A belt's end is held in a clamp that slides in a pocket of an aluminium carriage. This piece closes the pocket's mouth and is what the clamp is pushed against to tension the belt.

Heights count from the middle of a seat in the carriage's end, 92 × 13 mm and 6 mm deep:

- The mouth is 63 mm wide. The carriage has M4 threads 71 mm apart, at height 0.
- The belt's back runs at −6.4 and must stay free.
- The clamp's end face reaches from −7.8 to +0.5. It is pushed at two points, 44 mm apart, over 4 mm of travel.
- A flat cap lies over the seat.
- The belt pulls the clamp outward with up to 1,180 N.
- The tension is set with a hand key, from outside.

Needed: 1,000 a year.

Two M5 set screws in the bar push the clamp, so the bar has to hold their threads and bend little. It is sawn from 12 × 6 mm C45 flat, 84 mm long, then drilled and tapped.

The bar sits at height 0, so its lower edge is at −6 and clears the belt by 0.4 mm. The set screws are 2 mm lower than its middle. At height 0 their tips would stand partly above the clamp's face.

Each set screw pushes back with 590 N, 13.5 mm from the nearest M4 screw. The moment is 8 Nm. Beside the M5 hole 7 mm of height is left, which gives 8,000 / (7 × 6²/6) = 190 MPa. That is bearable in C45.

The M4 screws are countersunk, since the cap lies flat over them.

The model, in FreeCAD:

```python
"""Tension bar. Closes the clamp's pocket; its two set screws push the clamp inward."""

import FreeCAD as App
import Part
from FreeCAD import Vector

CLEAR = {3: 3.4, 4: 4.5, 5: 5.5, 6: 6.6, 8: 8.4, 12: 12.2}
BAR = (84, 12, 6)
BAR_Z = 72
BAR_SCREW_Y = 35.5
BAR_SINK_D = 9.2
TENSION_HOLES = [(-22, 70), (22, 70)]
DOWN = Vector(0, 0, -1)


def bore(points, d, depth):
    """Round holes from a face inward."""
    return [Part.makeCylinder(d / 2, depth, p, DOWN) for p in points]


def countersink(points, d, sink_d):
    """90 degree countersinks from a face inward."""
    return [Part.makeCone(sink_d / 2, d / 2, (sink_d - d) / 2, p, DOWN) for p in points]


BAR_SCREWS = [(j * BAR_SCREW_Y, BAR_Z) for j in (-1, 1)]
face = BAR[2] / 2
BAR_HOLES, BAR_THREADS = (
    [Vector(y, z - BAR_Z, face) for y, z in holes] for holes in (BAR_SCREWS, TENSION_HOLES)
)

bar = Part.makeBox(*BAR, Vector(-BAR[0] / 2, -BAR[1] / 2, -BAR[2] / 2))
bar = bar.cut(bore(BAR_HOLES, CLEAR[4], BAR[2]))
bar = bar.cut(countersink(BAR_HOLES, CLEAR[4], BAR_SINK_D))
bar = bar.cut(bore(BAR_THREADS, 5, BAR[2]))

result = bar.removeSplitter()
Part.show(result)
```
